The welding lead leaves the robot's turning column through a cored opening in an iron casting. Please design what closes that opening and carries the fittings.

Measure from the centre of four M4 threads, which lie at ±36 mm across and ±21 mm up, 8.5 mm deep. The opening runs from -34 to +30 mm across and ±16 mm up, with 8 mm corners. The milled face round it runs from -43.3 to +43.3 mm across and from -29 to +27.3 mm up; on the minus side of the middle it starts only at -26.3 mm up.

Two fittings must screw in from outside. One is an insulated current feed-through with an M25 x 1.5 thread, 9 mm long, and a 29 mm hexagon. The other is a spare-entry plug, M16 x 1.5, 8 mm long, with a 19 mm hexagon. The feed-through takes the tug of a 16 mm lead whenever the arm moves. There is spatter and dust outside, and the inside must stay clean. Quantity: 400 a year.

A flat plate does the job: it covers the opening and gives both fittings a thread. I laser-cut it from S235, 84 x 54 mm with 3 mm corners. That overlaps the opening by at least 8 mm all round, enough for a bed of sealant. On the minus side its lower edge hangs 0.7 mm past the milled face, which does no harm: 10 mm of face is left there below the opening.

The thickness is 5 mm because the fittings screw straight into it. A 1.5 mm pitch then has just over three turns, and no nut is needed inside, where no spanner reaches.

The M25 thread sits at (-20, -2) and the M16 at (14, -6). Both stubs pass into the opening, the larger with 1.5 mm to spare at its tightest sides. The centres are 34 mm apart, so the two hexagons clear each other by 6 mm even corner to corner.

Four 4.5 mm holes take the M4 screws. The plate is tumbled and powder-coated against the shop air.

The model, in build123d:

```python
"""Turret plate."""

import math
from typing import NamedTuple
from build123d import *

def rectangle(x0, x1, y0, y1, r):
    return [(x0 + r, y0 + r, r), (x1 - r, y0 + r, r), (x1 - r, y1 - r, r), (x0 + r, y1 - r, r)]


def disc(d, x=0, y=0):
    return [(x, y, d / 2)]


def grid(xs, ys):
    return [(x, y) for x in xs for y in ys]


def top_face(x, y, z):
    return Plane((x, y, z), (1, 0, 0), (0, 0, 1))


COARSE = {3: 0.5, 4: 0.7, 5: 0.8, 6: 1.0, 8: 1.25, 10: 1.5, 12: 1.75}  # pitch of each metric thread
CLEARANCE = {3: 3.4, 4: 4.5, 5: 5.5, 6: 6.6, 8: 9, 10: 11}


class Pocket(NamedTuple):
    """A milled face, recess or bore: all within the outline goes, from `over` above the face to `depth` below it."""
    face: Plane
    outline: list
    depth: float = 0
    over: float = 0
    lead: float = 0  # chamfer at the mouth of a bore


class Holes(NamedTuple):
    """Drilled holes, tapped if they have a pitch; `sink` is a counterbore's diameter and depth."""
    face: Plane
    at: list
    d: float
    depth: float
    pitch: float = 0
    through: bool = False
    sink: tuple = ()
    over: float = 0


def tapped(face, at, size, depth, through=False, pitch=0, **more):
    return Holes(face, at, size, depth, pitch or COARSE[size], through, **more)


class Plate(NamedTuple):
    """Flat sheet, lying on z = 0; its cutouts are laser-cut, its holes drilled or tapped."""
    t: float
    outline: list
    cutouts: tuple = ()
    holes: tuple = ()


BLANK_THREAD = 16
CABLE_PLATE = (84, 54, 5)
CABLE_PLATE_SCREWS = grid((-36, 36), (-21, 21))


def arcs(outline, inset=0):
    """Centre, radius, start angle and sweep of each arc of an outline that is drawn in by inset."""
    normals = [math.atan2(y1 - y0, x1 - x0) - math.acos((r0 - r1) / math.hypot(x1 - x0, y1 - y0)) for (x0, y0, r0), (x1, y1, r1) in zip(outline, outline[1:] + outline[:1])]
    return [(x, y, r - inset, a, (b - a) % math.tau if r > 0 else -((a - b) % math.tau)) for (x, y, r), a, b in zip(outline, normals[-1:] + normals, normals)]


def profile(outline, inset=0):
    if len(outline) == 1:
        return Wire.make_circle(outline[0][2] - inset, Plane((*outline[0][:2], 0)))
    bends = [[Vector(x + r * math.cos(a + sweep * f), y + r * math.sin(a + sweep * f)) for f in (0, 0.5, 1)] for x, y, r, a, sweep in arcs(outline, inset)]
    return Wire([edge for bend, following in zip(bends, bends[1:] + bends[:1]) for edge in (Edge.make_three_point_arc(*bend), Edge.make_line(bend[2], following[0]))])


def prism(outline, plane, low, high, inset=0):
    return Solid.extrude(plane.offset(low) * Face(profile(outline, inset)), plane.z_dir * (high - low))


def turned(points, plane=Plane.XY):
    """A solid of revolution about the plane's normal, from points (radius, height) or (radius, height, fillet)."""
    face = Face(Wire.make_polygon([(r, 0, z) for r, z, *_ in points]))
    for r, z, radius in (p for p in points if len(p) == 3):
        face = face.fillet_2d(radius, [face.vertices().sort_by_distance((r, 0, z))[0]])
    return plane * Solid.revolve(face, 360, Axis.Z)


def drill_depth(holes):
    """How deep the drill's full diameter goes."""
    return holes.depth + (0.3 if holes.through else 3 * holes.pitch)


def cutters(feature):
    """What the tools take away for a Pocket or for Holes."""
    if isinstance(feature, Pocket):
        if not feature.lead:
            return [prism(feature.outline, feature.face, -feature.depth, feature.over)]
        r = feature.outline[0][2]
        return [turned([(0, -feature.depth), (r, -feature.depth), (r, -feature.lead), (r + feature.lead, 0), (0, 0)], feature.face)]
    r, core, end = feature.d / 2, (feature.d - feature.pitch) / 2, -drill_depth(feature)
    tip = [(0, end), (r, end)] if feature.through else [(0, end - 0.6 * core), (core, end), *([(core, -feature.depth), (r, -feature.depth)] if feature.pitch else [])]
    mouth = [(r, -feature.sink[1]), (feature.sink[0] / 2, -feature.sink[1]), (feature.sink[0] / 2, feature.over)] if feature.sink else [(r, feature.over)]
    hole = turned([*tip, *mouth, (0, feature.over)])
    return [feature.face.location * Pos(x, y) * hole for x, y in feature.at]


def machine(*features):
    for feature in features:
        add(cutters(feature), mode=Mode.SUBTRACT)


def drilled(points, d):
    return [disc(d, x, y) for x, y in points]


def plate_tapped(t, at, size, pitch=0):
    return tapped(top_face(0, 0, t), at, size, t, True, pitch)


LEAD_ELBOW_AT, SPARE_PLUG_AT = (-20, -2), (14, -6)
TURRET_PLATE = Plate(CABLE_PLATE[2], rectangle(-CABLE_PLATE[0] / 2, CABLE_PLATE[0] / 2, -CABLE_PLATE[1] / 2, CABLE_PLATE[1] / 2, 3), drilled(CABLE_PLATE_SCREWS, CLEARANCE[4]),
                     [plate_tapped(CABLE_PLATE[2], [LEAD_ELBOW_AT], 25, 1.5), plate_tapped(CABLE_PLATE[2], [SPARE_PLUG_AT], BLANK_THREAD, 1.5)])
sizes = TURRET_PLATE

with BuildPart() as part:
    add(prism(sizes.outline, Plane.XY, 0, sizes.t))
    for cutout in sizes.cutouts:
        add(prism(cutout, Plane.XY, 0, sizes.t), mode=Mode.SUBTRACT)
    machine(*sizes.holes)

result = part.part
```
